We need the plate that carries a delivery robot's two rear castors. Datum: the floor under the robot's centre, x to the rear, y to the side. Its underside lies at z = 100.

Each castor bolts on from below with four M8 on 51.5 (x) by 61.5 (y), centred at x = 178, y = ±128. Posts with M6 threads meet the plate from below at (173, ±42), and from above at (158, ±180), where they carry the deck. A motor driver lies flat on top, covering |y| < 75, with M4 screws at x = 152 and 212, y = ±70. M12x1 floor sensors stand upright at (208, ±190).

At worst each castor pushes up with 440 N, which goes on into the deck post. Its wheel runs 22 mm off the swivel's axis, to any side. The battery reaches back to x = 125, and the cover's inside is at x = 257 and y = ±218 with 93 mm corners. Indoor use, 800 a year.

The plate must take castor loads to posts that stand 52 mm further out, and hold threads for everything bolted to it. I choose 8 mm S235, laser cut, tapped and zinc plated. An M8 then has a full diameter of thread, with no nuts to hold.

At the row of castor screws, 98 mm of width is left between the holes. With the wheel swung inboard the lever grows to 52 + 22 = 74 mm. The stress is then at most 440 x 74/(98 x 8²/6) = 31 MPa, against a yield of 235 MPa.

The outline runs from x = 132, clear of the battery, to x = 246. Its rear corners are cut back to follow the cover, and a small ear on each side reaches out to y = 202 to hold the floor sensor. The two screws into the lower posts lie under the driver, so they are countersunk and the driver sits flat. The screws of the deck posts come from below through plain 6.6 mm holes.

The part in CadQuery (millimetres):

```python
"""Castor plate. x and y are the robot's; the underside is drawn at z = 0, and lies 100 above the floor."""

import cadquery as cq

SIDES = (-1, 1)  # left, right
CLEAR = {2: 2.4, 3: 3.4, 4: 4.5, 5: 5.5, 6: 6.6, 8: 9}  # clearance holes by thread
SUNK = {3: 6.8, 4: 9, 6: 13.5}  # countersinks for ISO 10642


def pairs(*points):
    """Each point and its mirror image across y = 0."""
    return [(x, side * y) for x, y in points for side in SIDES]


def fours(x, y):
    return pairs((-x, y), (x, y))


CASTOR_X = 178
CASTOR_Y = 128
CASTOR_PITCH = (51.5, 61.5)
CASTOR_HOLES = fours(CASTOR_PITCH[0] / 2, CASTOR_PITCH[1] / 2)
BRIDGE_T = 8
BRIDGE_FROM, BRIDGE_TO, BRIDGE_HALF = 132, 246, 194  # the rear castors' plate
CLIFF_EAR = ((195, 202), (213, 202), (BRIDGE_TO, 160))  # the corner of a plate that holds a cliff sensor
REAR_PLATE = ((BRIDGE_FROM, BRIDGE_HALF), (187, BRIDGE_HALF), *CLIFF_EAR)
REAR_RADII = (6, 8, 8, 12, 20)
SPACER_AT = (173, 42)
REAR_POSTS = pairs((158, 180))
CLIFF_AT = (208, 190)  # the floor sensors, outboard of the castors' sweep
DRIVER_X = 182
DRIVER_SCREWS = [(DRIVER_X + x, y) for x, y in fours(30, 70)]
BRIDGE_TAPS = {8: pairs(*[(CASTOR_X + x, CASTOR_Y + y) for x, y in CASTOR_HOLES]), 4: DRIVER_SCREWS, 12: pairs(CLIFF_AT)}


def symmetric(points, radii, thickness):
    """A plate from half its outline, at +y, with a radius for each corner."""
    plate = (
        cq.Workplane("XY")
        .polyline([*points, *[(x, -y) for x, y in reversed(points)]])
        .close()
        .extrude(thickness)
    )
    for point, r in zip(points, radii):
        for x, y in pairs(point):
            corner = cq.selectors.NearestToPointSelector((x, y, thickness / 2))
            plate = plate.edges("|Z").edges(corner).fillet(r)
    return plate


plate = symmetric(REAR_PLATE, REAR_RADII, BRIDGE_T)

for d, places in ((CLEAR[6], REAR_POSTS), *BRIDGE_TAPS.items()):
    plate = plate.faces(">Z").workplane(origin=(0, 0, 0)).pushPoints(places).hole(d)

plate = (
    plate.faces(">Z")
    .workplane(origin=(0, 0, 0))
    .pushPoints(pairs(SPACER_AT))
    .cskHole(CLEAR[6], SUNK[6], 90)
)

result = plate
```
